The piston runs in an 80 mm aluminium barrel and is clamped on a 15.96 mm rod seat between two sleeves with 21 kN. Their end faces are 18 mm apart, and the middle between them is the datum, +z toward the rod's bush.

It must carry:

- two lip seals, 80 x 70 x 4.25, one for each direction
- a magnet ring, 78 x 70 x 4
- a split guide ring, 77 mm inside and 6.8 wide, loaded with 255 N
- a 16 x 2 O-ring that seals it to the rod
- on each side, a bumper 50.8 mm across and 3 thick, lying on the clamped face

At each end of travel a 49 mm ring on the cover lands on the bumper, at z = ±12. The cover's face round that ring lies 3 mm further out, and metal must not touch it. Thrust is 5 kN at 10 bar. Quantity: 20,000 a year.

The cover's faces are at z = ±15 when the bumpers land. A length of 28 mm leaves 1 mm at each end and gives room for four grooves. The bumpers lie in recesses 51 mm wide and 5 mm deep, which the covers' rings enter.

The lip seals sit 1.5 mm from the faces, heels together. The guide ring's groove is centred at z = -3, away from the bush, which lengthens the span that carries the side load. Its floor is solid, as the magnet has a groove of its own beside it.

The body is 79 mm in diameter, 0.5 mm clear of the bore all round, so only ring and seals touch. At the front of the hub a 19.2 mm gland squeezes the O-ring from 2 to 1.6 mm, with a chamfer to lead it in.

It is turned from 6061-T6 bar. Bore and grooves are cut in one chucking, so they run true to each other.

CAD program (FreeCAD, mm):

```python
"""Piston."""

import FreeCAD as App
import Part
from FreeCAD import Vector

BORE = 80
EDGE = 0.5  # usual chamfer
ANVIL_OUT = 3
PISTON_D, PISTON_L, END_GAP = 79, 28, 1  # the gap is left when the bumper lands
CUP_D = 70
CUP_GROOVE_W = 4.5
CUP_AT = 1.5
GUIDE_D = 77
GUIDE_W = 7
GUIDE_Z = -3
MAGNET_D = 70
MAGNET_W = 4.2
MAGNET_Z = 4.1
BUMPER_D = 51
BUMPER_T = 3
GLAND_D = 19.2
GLAND_L = 2.8
GLAND_LEAD = 0.8
STUB_D = 16
BUMPER_SUNK = ANVIL_OUT + BUMPER_T - END_GAP
HUB_L = PISTON_L - 2 * BUMPER_SUNK
CUP_Z = PISTON_L / 2 - CUP_AT - CUP_GROOVE_W
PISTON_GROOVES = [(CUP_D, CUP_Z, CUP_GROOVE_W), (MAGNET_D, MAGNET_Z - MAGNET_W / 2, MAGNET_W), (GUIDE_D, GUIDE_Z - GUIDE_W / 2, GUIDE_W), (CUP_D, -CUP_Z - CUP_GROOVE_W, CUP_GROOVE_W)]


piston = Part.makeCylinder(PISTON_D / 2, PISTON_L, Vector(0, 0, -PISTON_L / 2))
piston = piston.makeChamfer(EDGE, [e for e in piston.Edges if isinstance(e.Curve, Part.Circle)])
for floor, z, width in PISTON_GROOVES:
    base = Vector(0, 0, z)
    groove = Part.makeCylinder(BORE / 2, width, base).cut(Part.makeCylinder(floor / 2, width, base))
    piston = piston.cut(groove)
for z in (-PISTON_L / 2, HUB_L / 2):
    piston = piston.cut(Part.makeCylinder(BUMPER_D / 2, BUMPER_SUNK, Vector(0, 0, z)))

mouth = HUB_L / 2
profile = Part.makePolygon([
    Vector(0, 0, mouth),
    Vector((GLAND_D + GLAND_LEAD) / 2, 0, mouth),
    Vector(GLAND_D / 2, 0, mouth - GLAND_LEAD),
    Vector(GLAND_D / 2, 0, mouth - GLAND_L),
    Vector(0, 0, mouth - GLAND_L),
    Vector(0, 0, mouth),
])
gland = Part.Face(profile).revolve(Vector(0, 0, 0), Vector(0, 0, 1), 360)
stub_hole = Part.makeCylinder(STUB_D / 2, 2 * PISTON_L, Vector(0, 0, -PISTON_L))

result = piston.cut(gland).cut(stub_hole)
Part.show(result)
```
